Two toothed blades of cloth shears cross on a 6 mm bolt, with their plates 5 mm apart. This washer fills that gap. Take the bolt's axis as datum, x toward the handle.

- It is fast to the thumb blade's side: the bolt's 6.02 mm seat reaches 4 mm into it from that blade.
- The finger blade turns against its other face, up to 124.5° each way, a few thousand strokes a week.
- A spring round the bolt presses the finger blade on it with 140 N. Part of that force must reach the cutting edges, which touch between 20 and 93 mm in front of the bolt: at least 20 N at the nearest tooth, even after slight wear.
- Sideways, the blades' bends leave 4.75 mm from the axis.
- Oil comes seldom.
- 50,000 a year.

If the finger blade lay on a full flat face, the spring would clamp it there and the edges would get nothing once they wore. It has to tip forward over a support behind the bolt.

So the front of the face is relieved by 0.5 mm, and the blade bears only on a ride from 4 to 7 mm behind the axis. With the load in the ride's middle, 5.5 mm back, the first teeth get 140 × 5.5 / 25.5 = 30 N.

The outline is oblong, 9.4 mm wide to clear the bends, and reaches 4.7 mm in front and 7 mm behind. The ride covers about 19 mm², so the spring's mean pressure on it is at most 7.4 MPa. Sintered bronze filled with oil suits that load at slow speed and seldom needs the can.

Pressing from powder forms the step with the upper punch, and its 45° slope keeps the punch's edge strong. Bore, back and ride are finished afterwards, because they set the blades' mesh.

The part in FreeCAD (millimetres):

```python
"""Thrust washer."""

import FreeCAD as App
import Part
from FreeCAD import Vector

GAP = 5  # between the two plates
BORE = 6
WASHER_W, RIDE_ARM = 9.4, 7  # oblong: it clears both flanges, and its rear end is the ride
RIDE_FROM, RIDE_H = 4, 0.5  # the ride begins so far behind the pivot, and stands so high over the relieved front


def washer_outline():
    r, z = WASHER_W / 2, -GAP / 2
    rear = RIDE_ARM - r
    return Part.Wire([
        Part.LineSegment(Vector(0, -r, z), Vector(rear, -r, z)).toShape(),
        Part.Arc(Vector(rear, -r, z), Vector(RIDE_ARM, 0, z), Vector(rear, r, z)).toShape(),
        Part.LineSegment(Vector(rear, r, z), Vector(0, r, z)).toShape(),
        Part.Arc(Vector(0, r, z), Vector(-r, 0, z), Vector(0, -r, z)).toShape(),
    ])


def washer_relief():
    """The room under the finger blade in front of the ride, which rises from it at 45 degrees."""
    floor, top = GAP / 2 - RIDE_H, GAP / 2 + RIDE_H
    profile = Part.makePolygon([
        Vector(-WASHER_W, -WASHER_W, floor),
        Vector(RIDE_FROM - RIDE_H, -WASHER_W, floor),
        Vector(RIDE_FROM + RIDE_H, -WASHER_W, top),
        Vector(-WASHER_W, -WASHER_W, top),
        Vector(-WASHER_W, -WASHER_W, floor),
    ])
    return Part.Face(profile).extrude(Vector(0, 2 * WASHER_W, 0))


washer = Part.Face(washer_outline()).extrude(Vector(0, 0, GAP))
washer = washer.cut(Part.makeCylinder(BORE / 2, GAP, Vector(0, 0, -GAP / 2)))
washer = washer.cut(washer_relief())

result = washer
Part.show(result)
```
